This piece carries a joint's torque, 250 N m at peak, from the reducer into the next link. Datum z = 0 is the reducer's output face, z toward that link.

- **Reducer:** output ring 74 mm across, sixteen M4 threads on a 58 mm circle. Its outer ring, 90 mm across, begins 3 mm behind the datum and doesn't turn with this piece.
- **Link:** seat 108 mm across from z = 2 to 14, ending on a shoulder. Sixteen radial M4 screws at z = 7, the first 11.25° from a slot for a 5 mm pin.
- **Housing:** a 100 × 112 × 5 shaft seal lies from z = 1.5 to −3.5.
- **Cable tube:** its end is 17.73 mm across and turns with this piece. A plug 13.1 mm across must pass, and a rubber grommet follows it from the link's side.
- **Bearing:** one joint has a 37 mm ball bearing 0.8 mm behind the datum. Its inner ring runs at 3,000 rpm; the outer ring must not creep out.

The joint with the link must be tight to IP54. 3,000 a year.

Nearly every face here is round and must run true to one axis, so it is turned from 6061-T6 bar, then drilled in a jig and anodised.

A 2.5 mm deep recess centres it on the reducer's output ring, and leaves 0.5 mm to the outer one. The sixteen screws need 250 / (16 × 0.15 × 0.029) = 3.6 kN each. Their heads sink 7.5 mm, which leaves 6.5 mm under them.

The spigot is 107.96 mm across, close enough to centre the link. Its end corner is broken by about 1.4 mm to make room for a 1 mm O-ring. The radial threads have 7.2 mm of full depth. Behind the spigot, a 100 mm land carries the seal's lip.

The tube is pressed into a 17.70 mm bore, down to a shoulder 3 mm from the end. There the mouth is 15.5 mm, which passes the plug with 2.4 mm to spare, and its edge is rounded 2 mm for the grommet.

Inside 34.6 mm the face is cut back 0.5 mm, so it stops the bearing's outer ring and stays clear of the inner one.

The part in CadQuery (millimetres):

```python
"""Large output flange. The brief's datum lies at z = -66 here, and z runs the other way, from the link toward the reducer."""

import cadquery as cq

PITCH = {4: 0.7}  # ISO 261 coarse
CLEAR = {4: 4.5}  # ISO 273 medium
SEAL_CORNER = 1.4  # legs of the corner in which a spigot squeezes its 1 mm O-ring by 18%
LIP = 1.2
BAND_W = 7.6
SEAM_PIN_L, PIN_ROOM = 10, 2  # blind holes run on past their pins, for the reamer's lead
FIT = 0.02  # on the radius of pilots, and of the spigots at the seams, which a finish pass holds to 0.02 across
ABUTMENT = 1.2
BEARING_RELIEF = 0.5  # in a large output flange, under the inner ring of the shoulder's front bearing
TUBE_STOP = 3
BELL_R = 2

ring_r = 58.5
out = 68  # to the output seam
land_r = 50
seat_r, spigot, pin_d = 54, 12, 5  # a seam
seam_n, seam_d, seam_thread = 16, 4, 7.2
output_r, output_bolt_r, output_bolt, output_n = 37, 29, 4, 16
tube_r, bearing_r = 9, 18.5  # bearing 6805

face_z = 2 - out  # reducer's output face
end_z = -out - spigot  # of the output flange
head_z = face_z - 6.5  # under the output screws' heads
seam_z = -out - LIP - BAND_W / 2  # the radial screws of the seam
PRESS = -0.02


def tapped(d, depth):
    """A blind thread, drilled three pitches deeper."""
    plane = cq.Plane(origin=(seat_r, 0, seam_z), xDir=(0, 1, 0), normal=(1, 0, 0))
    core = cq.Workplane(plane).circle((d - PITCH[d]) / 2).extrude(-depth - 3 * PITCH[d])
    return cq.Workplane(plane).circle(d / 2).extrude(-depth).union(core)


def flange_profile():
    """Spigot, the land of the output seal, the pilot on the reducer, and the cable tube's seat with its shoulder.
    At the shoulder its face keeps the front bearing in by the outer ring, and is relieved under the fast inner one."""
    r, top, pilot, mouth, stop = seat_r - FIT, face_z + 2.5, output_r + FIT, tube_r - 1.25, end_z + TUBE_STOP
    lip, floor = bearing_r - ABUTMENT, face_z - BEARING_RELIEF
    tube_seat = tube_r - 0.15  # the radius of the output flange's bore for the cable tube
    corner = SEAL_CORNER - FIT
    return [
        (mouth, end_z),
        (r - corner, end_z), (r, end_z + corner),
        (r, -out - 0.3), (r - 0.3, -out),
        (land_r, -out),
        (land_r, top - 0.8), (land_r - 0.8, top),
        (pilot + 0.5, top), (pilot, top - 0.5),
        (pilot, face_z),
        (lip, face_z), (lip, floor),
        (tube_seat + 0.5, floor), (tube_seat, floor - 0.5),
        (tube_seat, stop), (mouth, stop),
    ]


part = (
    cq.Workplane("XZ")
    .polyline(flange_profile()).close()
    .revolve(360, (0, 0, 0), (0, 1, 0))
    .faces("<Z").edges(cq.selectors.RadiusNthSelector(0)).fillet(BELL_R)
    .faces("<Z").workplane(origin=(0, 0, 0))
    .polarArray(output_bolt_r, 180 / output_n, 360, output_n)
    .cboreHole(CLEAR[output_bolt], 2 * output_bolt, head_z - end_z)
)

# The threads and the pin's hole of a spigot
thread = tapped(seam_d, seam_thread)
for k in range(seam_n):
    part = part.cut(thread.rotate((0, 0, 0), (0, 0, 1), (k + 0.5) * 360 / seam_n))

pin = (
    cq.Workplane("YZ", origin=(ring_r - 1, 0, seam_z))
    .circle((pin_d + PRESS) / 2)
    .extrude(-SEAM_PIN_L - PIN_ROOM)
)

result = part.cut(pin)
```
